Design the end stop that keeps a microscope's sliding eyepiece tube from being pulled right out. The tube is 28 mm outside and 25.6 mm inside; below its end shoulder it carries a male thread, M27.5 x 0.5, 4 mm long. At full extension the stop meets the lower end of a guide sleeve, 28 mm inside and 31 mm outside. All this moves inside a body tube of 33 mm bore. The image-forming light needs a clear 16 mm, and stray reflections from the tube walls must be kept down. A fitter puts the stop on by hand before the assembly goes into the body tube, 200 times a year.

This is a ring turned from brass bar and finished black, since it stands in the light path. Its outside is 31 mm, the same as the guide sleeve, so it meets the sleeve over a ring more than 1 mm wide and still clears the body tube by 1 mm all round.

The thread is 4.5 mm deep for a 4 mm male thread. The ring therefore pulls up against the tube's shoulder before the thread runs out. Below it a 1.5 mm lip closes the opening to 20 mm. That leaves the 16 mm beam free but shades part of the tube's 25.6 mm bore from stray light.

The whole 7.5 mm rim is knurled. The fitter can tighten it with his fingers while the assembly is still in the open, without a spanner slot.

The part in CadQuery (millimetres):

```python
"""Draw stop."""

import math
import cadquery as cq

KNURL_DEPTH = 0.3
DRAW_THREAD = 27.5


def polar(radius, degrees):
    angle = math.radians(degrees)
    return (radius * math.cos(angle), radius * math.sin(angle))


def spin(*corners):
    """A half section (radius, z), revolved."""
    return cq.Workplane("XZ").polyline(corners).close().revolve(360, (0, 0, 0), (0, 1, 0))


def rim(radius, z0, z1, edge=0.3):
    """Corners of a rim with broken edges."""
    return [(radius - edge, z0), (radius, z0 + edge), (radius, z1 - edge), (radius - edge, z1)]


def knurl(radius, z0, z1):
    """A straight knurl of 1 mm pitch."""
    count = 2 * round(math.pi * radius)
    flutes = [polar(radius + (-KNURL_DEPTH if k % 2 else 0.15), 180 * k / count) for k in range(2 * count)]
    return (
        cq.Workplane("XY", origin=(0, 0, z0))
        .circle(radius + 1)
        .polyline(flutes).close()
        .extrude(z1 - z0)
    )


DRAW_STOP_R, DRAW_STOP_H = 15.5, 7.5

stop = spin(
    (10, -DRAW_STOP_H),
    *rim(DRAW_STOP_R, -DRAW_STOP_H, 0),
    (DRAW_THREAD / 2, 0),
    (DRAW_THREAD / 2, -4.5),
    (DRAW_THREAD / 2 - 0.25, -4.5),
    (DRAW_THREAD / 2 - 0.25, -6),
    (10, -6),
)

result = stop.cut(knurl(DRAW_STOP_R, -DRAW_STOP_H, 0))
```
